- Purpose: outlet under the lid of a vacuum manifold. It drips into a tube, or carries a needle with a female Luer hub (6 % taper, ISO 80369-7, cone at least 7.5 mm long) pushed on with 25 N.
- Datum: the lid's underside. Above it lies a port with 1/4-28 UNF thread 7 mm deep, a 5.5 mm bore to a flat floor at 8.4 mm, and a 3 mm sample hole beyond.
- Tubes stand below, 11 mm wide at the mouth. At 34 kPa of vacuum their mouths lie 12.9 mm under the datum for short tubes and 5.9 mm for long ones; at rest the gasket lifts the lid by up to 0.8 mm more. The outlet must enter both by at least 2 mm.
- Sample keeps clear of the thread; passage 1.8 mm or wider.
- Sees 68 kPa of vacuum and ten-minute solvent contact.
- 12,000 a year, twelve in each unit.

The short tubes set the length: the tip must lie at least 14.9 mm below the lid under vacuum, and 15.7 mm to serve at rest too. It reaches 15.5 mm under its own shoulder, which stands 0.3 mm off the lid, so it enters by 2.9 mm under vacuum and 2.1 mm at rest. A reach of 15.2 mm would do under vacuum, but at rest it would enter by only 1.8 mm, 0.2 mm too little. The 3 mm high hexagon ends 2.6 mm above the long tubes' mouths.

Medical PP is injection moulded along the axis, so no parting line crosses the cone or the sealing spout. The cone starts at 3.96 mm and grows 6 % over 12.5 mm, more than a needle's hub needs.

On the lid's side, an 8.7 mm shank in an 8.4 mm port makes the spout seal on the floor before the hexagon touches. The thread ends 2.8 mm short of the spout's tip, outside the sample's path.

Two core pins meet inside. The bore is 3 mm at the spout, 2.1 mm where they meet and 2.4 mm at the outlet, which leaves a 0.78 mm wall at the tip.

The model, in build123d:

```python
"""Male Luer. z = 0 is the hexagon's shoulder, 0.3 mm under the lid; the shank points up."""

from build123d import *

BREAK = 0.5  # height of the slope from the thread to the spout
PORT_D = 6.35
PORT_DEPTH = 8.4
PORT_BORE = 3  # at the spout's tip, as wide as the lid's sample hole
HEX_AF, HEX_GAP = 8, 0.3  # the hexagon stays off the lid, so that the spout seals on the port's floor
SHANK_L, SHANK_THREAD, SPOUT_ROOT, SPOUT_TIP = PORT_DEPTH + HEX_GAP, 5.9, 5, 4.4
LUER_TAPER = 0.06
LUER_TIP = 3.96
MALE_L, MALE_HEX = 15.5, 3  # long enough to enter the short tubes with the lid at rest
MALE_BORE, MALE_THROAT = 2.4, 2.1  # at the tip, and where the core pins meet


def turned(*outline):
    """The round body of an outline of (diameter, z)."""
    with BuildPart() as body:
        with BuildSketch(Plane.XZ):
            Polygon(*[(d / 2, z) for d, z in outline], align=None)
        revolve(axis=Axis.Z)
    return body.part


def shank_outline():
    """A fitting's thread and its sealing spout, from the hexagon at z = 0 up to the axis."""
    return [(PORT_D, 0), (PORT_D, SHANK_THREAD), (SPOUT_ROOT, SHANK_THREAD + BREAK), (SPOUT_TIP, SHANK_L), (0, SHANK_L)]


root = LUER_TIP + LUER_TAPER * (MALE_L - MALE_HEX)
with BuildPart() as fitting:
    add(turned((0, -MALE_L), (LUER_TIP, -MALE_L), (root, -MALE_HEX), (PORT_D, -MALE_HEX), *shank_outline()))
    with BuildSketch():
        RegularPolygon(HEX_AF / 2, 6, major_radius=False)
    extrude(amount=-MALE_HEX, taper=1)
    add(turned((0, SHANK_L), (0, -MALE_L), (MALE_BORE, -MALE_L), (MALE_THROAT, 0), (PORT_BORE, SHANK_L)), mode=Mode.SUBTRACT)

result = fitting.part
```
